Wheel body for a toy car of 130 g that rolls indoors at about 1 m/s. It joins a soft tyre to a steel axle and should look like a spoked car wheel. Distances are from the car's centre plane, along the axle.

- Axle: 2 mm steel, ending at 32.5 mm, with a knurl from 27 to 32 mm whose crests measure 2.2 mm. It must not slip, and pupils press it in.
- Side plate: outer face at 23.5 mm. This part limits the axle's side play to 0.75 mm on each side.
- Tyre: 24.2 mm bore, from 24.65 to 34.65 mm, with an inner groove 25.4 mm across and 2 mm wide at its middle. It must stay on in play.
- Load: about 0.4 N a wheel in use, plus knocks.
- 40,000 a year.

Forty thousand spoked wheels a year justify an injection mould. PP is tough enough to yield round the knurl without cracking.

The boss reaches 10.4 mm in from the wheel's outer face and ends 0.75 mm from the side plate, so it sets the side play with no washer. Its blind bore is 1.98 mm across, and the 2.2 mm crests bite into it. The axle stops on the bore's floor, which fixes the track without measuring. A cone 2.5 mm long at the mouth guides the axle in.

A rib of 25.4 mm stands about 0.6 mm above the tyre's seat and keeps the tyre on. The mould parts at this rib, the largest diameter, and the outer faces taper 0.75° away from it on both sides. The barrel is about 1.1 to 1.2 mm thick.

The face has five split spokes, 2 mm deep, with open windows that need no side action in the mould.

The model, in CadQuery:

```python
"""Rim. The spoked face lies on z = 0, and the boss points down, toward the chassis."""

import math
import cadquery as cq

LEAD_IN = 0.4
CHASSIS_W = 47
AXLE_D = 2
AXLE_L = 65
AXLE_CHAMFER = 0.25
SIDE_PLAY = 1.5
DRAFT = 0.75
TYRE_W = 10
RIM_D = 24.2
RIM_BORE = 21.8
RING_D = 23
RING_BORE = 21.2
RING_STEP = 0.4
RIB_D = 25.4  # the rib that keeps the tyre on
RIB_W = 2
LOOPS = 5
SPOKE_DEPTH = 2
LOOP_OUTLINE = [(3.3, 1), (4.9, 2.2), (8, 3.4), (10.1, 4.7)]  # radial, across
WINDOW_OUTLINE = [(4.4, 0.5), (5.8, 1.4), (11, 3.3)]
WINDOW_END = 10.5
WINDOW_R = 1.2
PIP_D = 0.9
DISC_D = 8.4
DISC_SUNK = 0.9
CENTRE_CAP_D = 3.6
DOME_D = 2.2
LUG_D = 0.9
LUG_CIRCLE = 5.6
ROOT_R = 0.3  # in the corners of the mouldings
WHEEL_BOSS_D = 4.4
WHEEL_BOSS_L = 10.4
WHEEL_BORE = AXLE_D - 0.02  # pressed on the knurl
BORE_GUIDE = 2.5
WHEEL_Y = (CHASSIS_W + SIDE_PLAY) / 2 + WHEEL_BOSS_L
CUT_DEPTH = SPOKE_DEPTH + 1
HALF_TURN = cq.Location((0, 0, 0), (0, 0, 1), 180)  # keeps a circle's seam off the outline


def taper(length):
    return length * math.tan(math.radians(DRAFT))


def turned(body, angle):
    return body.rotate((0, 0, 0), (0, 0, 1), angle)


def between(x0, x1):
    return cq.selectors.BoxSelector((x0, -RING_BORE, -1), (x1, RING_BORE, 1))


def window_cutter():
    """The window in one of the five loops of the spoked face."""
    outline = [(r, -w) for r, w in WINDOW_OUTLINE] + WINDOW_OUTLINE[::-1]
    window = (
        cq.Sketch()
        .polygon(outline + outline[:1])
        .push([HALF_TURN])
        .circle(WINDOW_END, mode="i")
        .reset()
        .vertices("not <X")
        .fillet(WINDOW_R)
    )
    return cq.Workplane("XY").placeSketch(window).extrude(-CUT_DEPTH, taper=DRAFT)


def gap_cutter():
    """The gap between two loops, centred on +x and running inward past their feet."""
    (foot, half), *flank = LOOP_OUTLINE
    inner = (2 * foot - flank[0][0], 2 * half - flank[0][1])
    c, s = math.cos(math.pi / LOOPS), math.sin(math.pi / LOOPS)
    low = [(r * c + w * s, w * c - r * s) for r, w in [inner, *flank]]
    high = [(x, -y) for x, y in low]
    gap = (
        cq.Sketch()
        .segment(low[0], low[1])
        .arc(low[1], low[2], low[3])
        .arc(low[3], (math.hypot(*flank[-1]), 0), high[3])
        .arc(high[3], high[2], high[1])
        .segment(high[1], high[0])
        .close()
        .assemble()
        .push([HALF_TURN])
        .circle(RING_BORE / 2, mode="i")
        .reset()
        .vertices(between(foot, flank[1][0]))
        .fillet(2 * WINDOW_R)
        .reset()
        .vertices(between(flank[1][0], RING_BORE))
        .fillet(ROOT_R)
    )
    return cq.Workplane("XY").placeSketch(gap).extrude(-CUT_DEPTH, taper=DRAFT)


rib_top, rib_bottom = -(TYRE_W - RIB_W) / 2, -(TYRE_W + RIB_W) / 2
back, seat = RING_STEP - TYRE_W, RIM_D / 2 + taper(-rib_top - RING_STEP)
boss_root = (WHEEL_BOSS_D / 2 + taper(WHEEL_BOSS_L - SPOKE_DEPTH), -SPOKE_DEPTH)

# ring and split spokes
rim = cq.Workplane(
    obj=cq.Solid.makeCone(RING_D / 2 + taper(SPOKE_DEPTH), RING_D / 2, SPOKE_DEPTH, cq.Vector(0, 0, -SPOKE_DEPTH))
)
centre = (
    cq.Workplane("XY")
    .polygon(LOOPS, 2 * LOOP_OUTLINE[0][0] / math.cos(math.pi / LOOPS))
    .extrude(-CUT_DEPTH, taper=DRAFT)
)
rim = rim.cut(turned(centre, 180 / LOOPS))
window, gap = window_cutter(), gap_cutter()
pip = cq.Workplane(
    obj=cq.Solid.makeCone(
        PIP_D / 2 + taper(SPOKE_DEPTH), PIP_D / 2, SPOKE_DEPTH, cq.Vector(RING_BORE / 2, 0, -SPOKE_DEPTH)
    )
)
for i in range(LOOPS):
    angle = i * 360 / LOOPS
    rim = rim.cut(turned(gap, angle + 180 / LOOPS)).cut(turned(window, angle)).union(turned(pip, angle))

# barrel
barrel = (
    cq.Workplane("XZ")
    .polyline([
        (RIM_BORE / 2, -RING_STEP),
        (RIM_BORE / 2, -SPOKE_DEPTH),
        (RIM_BORE / 2 + taper(-back - SPOKE_DEPTH), back),
        (RIM_D / 2, back),
        (seat, rib_bottom),
        (RIB_D / 2, rib_bottom),
        (RIB_D / 2 - taper(RIB_W), rib_top - LEAD_IN),
        (seat, rib_top),
        (RIM_D / 2, -RING_STEP),
    ])
    .close()
    .revolve(360, (0, 0, 0), (0, 1, 0))
)

# boss, centre disc and domed cap
hub_profile = (
    cq.Sketch()
    .polygon([
        (0, -WHEEL_BOSS_L),
        (WHEEL_BOSS_D / 2, -WHEEL_BOSS_L),
        boss_root,
        (DISC_D / 2, -SPOKE_DEPTH),
        (DISC_D / 2, -DISC_SUNK),
        (CENTRE_CAP_D / 2, -DISC_SUNK),
        (CENTRE_CAP_D / 2, -RING_STEP),
        (DOME_D / 2, -RING_STEP),
        (DOME_D / 2, 0),
        (0, 0),
        (0, -WHEEL_BOSS_L),
    ])
    .vertices(cq.selectors.NearestToPointSelector((*boss_root, 0)))
    .fillet(ROOT_R)
    .reset()
    .vertices(cq.selectors.NearestToPointSelector((DOME_D / 2, 0, 0)))
    .fillet(ROOT_R)
)
hub = cq.Workplane("XZ").placeSketch(hub_profile).revolve(360, (0, 0, 0), (0, 1, 0))

# mock wheel nuts
lugs = (
    cq.Workplane("XY", origin=(0, 0, -DISC_SUNK))
    .polarArray(LUG_CIRCLE / 2, 180 / LOOPS, 360, LOOPS)
    .circle(LUG_D / 2)
    .extrude(RING_STEP)
)

# blind bore, on whose floor the axle stops, with a guide at its mouth
bore_floor = AXLE_L / 2 - WHEEL_Y
bore = (
    cq.Workplane("XZ")
    .polyline([
        (0, -WHEEL_BOSS_L),
        (AXLE_D / 2 + AXLE_CHAMFER, -WHEEL_BOSS_L),
        (WHEEL_BORE / 2, BORE_GUIDE - WHEEL_BOSS_L),
        (WHEEL_BORE / 2, bore_floor),
        (0, bore_floor),
    ])
    .close()
    .revolve(360, (0, 0, 0), (0, 1, 0))
)

result = rim.union(barrel).union(hub).union(lugs).cut(bore)
```
